A wheeled restaurant robot has a thin plastic fender over its right drive wheel. This part backs the fender's lower edge, so that chairs and door frames do not break it. Measure x outward from the robot's middle, y from the axle and z from the floor.

- Above: a steel bottom plate, underside at z = 70 mm, with M6 threads at x = 192 and 209, y = ±96. The plate is cut away for the wheel between y = ±86.
- Outside: the fender's flat, upright inner face, at x = 249 beside the axle and splayed 6 degrees outward to the front. Two M4 screws come through it at z = 44, 50 mm either side of the axle.
- Inside: the 150 mm wheel, whose end screw reaches x = 221 and moves 10 mm up and down.
- Load: a 300 N knock at the screws' height.
- Wet floors; 150 a year.

The stay has to bridge the open wheel well and offer the fender a flat face. One piece of 3 mm steel does both: laser-cut, then bent once. Two feet reach back to the M6 threads, and a strip joins them outside the wheel. Its inner edge is at x = 224, 3 mm clear of the wheel's end screw.

The flange is 130 mm long and 38 mm high, so it backs both fender screws. I bend it on a line turned by 6 degrees, and it lies flat against the splayed fender. Pressed-in M4 nuts take the screws, since nobody can hold a loose nut behind the fender.

Because of the splay, the strip is narrowest at the flange's rear end, where 11 mm are left. A 300 N knock midway bends it there with 150 N x 30 mm = 4.5 N m, or about 70 MPa. It also twists the strip, because the screws sit 24.5 mm below the middle of its thickness: 150 N x 24.5 mm = 3.7 N m, or about 125 MPa of shear, and S235 steel yields at about 135. This is the harder load and leaves hardly any margin. A knock at the rear screw, 146 mm from the front threads, puts 300 N x 146 / 192 = 228 N on this end and twists it with 228 N x 24.5 mm = 5.6 N m, or about 190 MPa. There the strip yields, so the stay as drawn misses its load. The flange must run 15 mm further back, to where the strip is 21 mm wide and the same knock makes about 95 MPa. A knock test at the rear screw then has to prove this end. Zinc plating suits wet floors.

CAD program (FreeCAD, mm):

```python
"""Right fender stay, drawn upside down: z = 0 is the bottom plate's underside and z runs down, the front is at +y, and outward is -x."""

import math
import FreeCAD as App
import Part
from FreeCAD import Vector

X = Vector(1, 0, 0)
Y = Vector(0, 1, 0)
Z = Vector(0, 0, 1)
SIDES = (1, -1)  # left, right
CLEAR = {3: 3.4, 4: 4.5, 5: 5.5, 6: 6.6, 8: 9}  # clearance holes, ISO 273 medium; a hole of the screw's own size is tapped
CLINCH = {3: (4.2, 6.3, 1.5), 4: (5.4, 7.9, 2)}  # self-clinching nuts: hole, body, height
GA11 = 3.04
WALL = 3
FENDER_X = 252
FENDER_SWEEP = 6
CASTOR_H = 70
WELL_Y = 86
STAY_T, STAY_FLANGE, STAY_INNER_X, STAY_FOOT, STAY_BOLTS = GA11, (130, 38), 224, (182, 218, 106), ((192, 96), (209, 96))  # foot: from x, to x, out to y
FENDER_SCREW_Y, FENDER_SCREW_Z = 50, 44


def at(point, axis=Z):
    return App.Placement(Vector(*point), App.Rotation(Z, axis))


STAY_SCREWS = [(s * x, k * y) for s in SIDES for k in SIDES for x, y in STAY_BOLTS]


def holes(d, places, length=40):
    """Holes about the z of each place, as one cutter."""
    hole = Part.makeCylinder(d / 2, length, Vector(0, 0, -length / 2))
    return Part.makeCompound([hole.transformed(place.toMatrix()) for place in places])


def flange(width, height, t, corner=4):
    """A flange bent up at right angles on an inner radius of 1.2 x its thickness; its outer face lies at y = 0."""
    r, s = bend_radius(t), setback(t)
    c = math.sqrt(0.5)

    def p(y, z):
        return Vector(-width / 2, y, z)

    profile = Part.Wire([
        Part.Arc(p(-s, 0), p(-s + s * c, s - s * c), p(0, s)).toShape(),
        Part.makeLine(p(0, s), p(0, height)),
        Part.makeLine(p(0, height), p(-t, height)),
        Part.makeLine(p(-t, height), p(-t, s)),
        Part.Arc(p(-t, s), p(-s + r * c, s - r * c), p(-s, t)).toShape(),
        Part.makeLine(p(-s, t), p(-s, 0)),
    ])
    bent = Part.Face(profile).extrude(X * width)
    corners = [e for e in bent.Edges if abs(e.CenterOfMass.z - height) < 0.01 and abs(e.Length - t) < 0.01]
    return bent.makeFillet(corner, corners)


def bend_radius(t):
    return round(1.2 * t, 1)


def setback(t):
    return bend_radius(t) + t


def make_left_fender_stay():  # drawn with its flange up; it hangs under the bottom plate, bridges the wheel's well and takes the fender's knocks
    face = App.Placement(Vector(FENDER_X, 0, 0), App.Rotation(Z, -90 - FENDER_SWEEP)) * at((0, -WALL, 0))
    start, end, out = STAY_FOOT
    side = [(STAY_INNER_X, WELL_Y - 18), (STAY_INNER_X - 18, WELL_Y), (start, WELL_Y), (start, out), (end, out), (end, WELL_Y + 7), (FENDER_X, WELL_Y - 6)]
    points = [Vector(x, y, 0) for x, y in side[::-1]] + [Vector(x, -y, 0) for x, y in side]
    stay = Part.Face(Part.makePolygon(points + points[:1])).extrude(Z * STAY_T)
    corners = [e for e in stay.Edges if abs(e.CenterOfMass.z - STAY_T / 2) < 0.01 and e.CenterOfMass.x < STAY_INNER_X + 0.01]
    stay = stay.makeFillet(4, corners)
    beyond = Part.makeBox(3 * WELL_Y, 40, 20, Vector(-1.5 * WELL_Y, -setback(STAY_T), -10))
    stay = stay.cut(beyond.transformed(face.toMatrix()))
    stay = stay.cut(holes(CLEAR[6], [at((x, y, 0)) for x, y in STAY_SCREWS[:4]]))
    stay = stay.fuse(flange(*STAY_FLANGE, STAY_T, 8).transformed(face.toMatrix())).removeSplitter()
    return stay.cut(holes(CLINCH[4][0], [face * at((k * FENDER_SCREW_Y, 0, CASTOR_H - FENDER_SCREW_Z), Y) for k in SIDES], 10))


result = make_left_fender_stay().mirror(Vector(0, 0, 0), X)
Part.show(result)
```
